Two upright plates on top of the column carry the lift's chain shaft between them. Design one plate that serves on both sides. The datum is the shaft's axis.

- A 6208 bearing (40 × 80 × 18 mm) sits in the plate, its outer ring free to slide. A spigot follows it in from outside: 3 mm long on the gearbox, 2.4 mm on the cover, which leaves the ring 0.6 mm to slide.
- Outside, one plate takes a worm gearbox with M8 screws at ±68 mm across and ±25 mm up. The other takes a cover with four M6 on a 98 mm circle.
- The cap lies 95 mm below. M10 screws come up through it at −100, −20 and 40 mm, and 8 mm dowels at −60 and 10 mm.
- A roof lies 105 mm above, with M6 at −111, −26 and 59 mm.
- A front sheet lies at −138 mm, with M5 at heights −70, −20, 30 and 80 mm.

Each plate carries 2.5 kN downward, and the gearbox reacts 364 N m. 120 a year.

Both shaft bearings must stand in line, so accuracy decides the process. The outline is laser-cut from 20 mm S235 plate; then the bearing seat and the foot are milled in one clamping, which fixes the axis height on both plates.

The 20 mm holds the 18 mm bearing, 1 mm proud inside, behind the gearbox's 3 mm spigot or the cover's 2.4 mm one. It also leaves room for M10 threads, 21 mm deep, in the foot's edge. The seat is 80.02 mm, so the outer ring slides.

The plate is 224 mm long and 200 mm high. Both hole patterns, for gearbox and cover, are in every plate, so one drawing serves both sides. The gearbox's 364 N m puts 364 / (4 × 0.0724) = 1.26 kN on each M8.

The dowel holes are reamed together with the cap, once the shaft turns freely. A 36 × 130 mm window stands ahead of the bearing.

The part in FreeCAD (millimetres):

```python
"""Head cheek. Around the head shaft's axis; one takes the gearbox, the other the bearing cover."""

import math
import FreeCAD as App
import Part
from FreeCAD import Vector

PITCH = {4: 0.7, 5: 0.8, 6: 1, 8: 1.25, 10: 1.5, 12: 1.75, 16: 2}
LEAD = 0.5
GRIP = 0.02
SMALL_DOWEL_D = 8
EDGE_BREAK = 0.3


def both(value):
    return -value, value


def grid(xs, ys, z):
    return [Vector(x, y, z) for x in xs for y in ys]


def row(count, pitch, middle=0):
    return [middle + (k - (count - 1) / 2) * pitch for k in range(count)]


def polar(radius, angle):
    return radius * math.cos(math.radians(angle)), radius * math.sin(math.radians(angle))


def circle_of(d, count, z, start=0):
    return [Vector(*polar(d / 2, start + 360 * k / count), z) for k in range(count)]


HEAD_H = 95
CHEEK_FRONT = -138
CHEEK_BACK = 86
CHEEK_H = 200
CHEEK_T = 20
CHEEK_FEET, CHEEK_DOWELS, ROOF_SCREWS, FRONT_SCREWS = (-100, -20, 40), (-60, 10), row(3, 85, -26), row(4, 50, 5)
CHEEK_WINDOW = (-103, 10, 36, 130)
HEAD_BEARING = (40, 80, 18)
COVER_SCREWS = circle_of(98, 4, CHEEK_T)
HEAD_SEAT_BORE = HEAD_BEARING[1] + 0.02
GEARBOX_SCREWS = grid(both(68), both(25), CHEEK_T)
X, Y, Z = Vector(1, 0, 0), Vector(0, 1, 0), Vector(0, 0, 1)


def drill(part, spots, out, d, depth):
    """Holes from spots on a face, whose normal is out."""
    return part.cut([Part.makeCylinder(d / 2, depth, spot, -out) for spot in spots])


def tap(part, spots, out, d, depth):
    """Blind threads, drilled three pitches deeper."""
    part = drill(part, spots, out, d, depth)
    return drill(part, spots, out, d - PITCH[d], depth + 3 * PITCH[d])


def dowel_holes(part, spots, out, d):
    """Blind, reamed one and a half diameters deep."""
    return drill(part, spots, out, d, 1.5 * d)


def lead_in(part, spot, out, d):
    return part.cut(Part.makeCone(d / 2 + LEAD, d / 2, LEAD, spot, -out))


def break_edges(part):
    """Both sides of a flat blank."""
    return part.makeChamfer(EDGE_BREAK, [e for e in part.Edges if e.BoundBox.ZLength < 1e-3])


seat, middle = HEAD_SEAT_BORE, CHEEK_T / 2
top, bottom = Vector(0, 0, CHEEK_T), Vector(0, 0, 0)

part = Part.makeBox(CHEEK_BACK - CHEEK_FRONT, CHEEK_H, CHEEK_T, Vector(CHEEK_FRONT, -HEAD_H, 0))
x, y, width, height = CHEEK_WINDOW
window = Part.makeBox(width, height, CHEEK_T, Vector(x - width / 2, y - height / 2, 0))
window = window.makeFillet(10, [e for e in window.Edges if e.BoundBox.ZLength > CHEEK_T / 2])
part = break_edges(part.cut(window))

part = drill(part, [top], Z, seat, CHEEK_T)
part = lead_in(part, top, Z, seat)
part = lead_in(part, bottom, -Z, seat)
part = drill(part, GEARBOX_SCREWS, Z, 8, CHEEK_T)
part = drill(part, COVER_SCREWS, Z, 6, CHEEK_T)
part = tap(part, grid(CHEEK_FEET, [-HEAD_H], middle), -Y, 10, 21)
part = dowel_holes(part, grid(CHEEK_DOWELS, [-HEAD_H], middle), -Y, SMALL_DOWEL_D - GRIP)  # reamed with the cap
part = tap(part, grid(ROOF_SCREWS, [CHEEK_H - HEAD_H], middle), Y, 6, 12)
part = tap(part, grid([CHEEK_FRONT], FRONT_SCREWS, middle), -X, 5, 10)

result = part
Part.show(result)
```
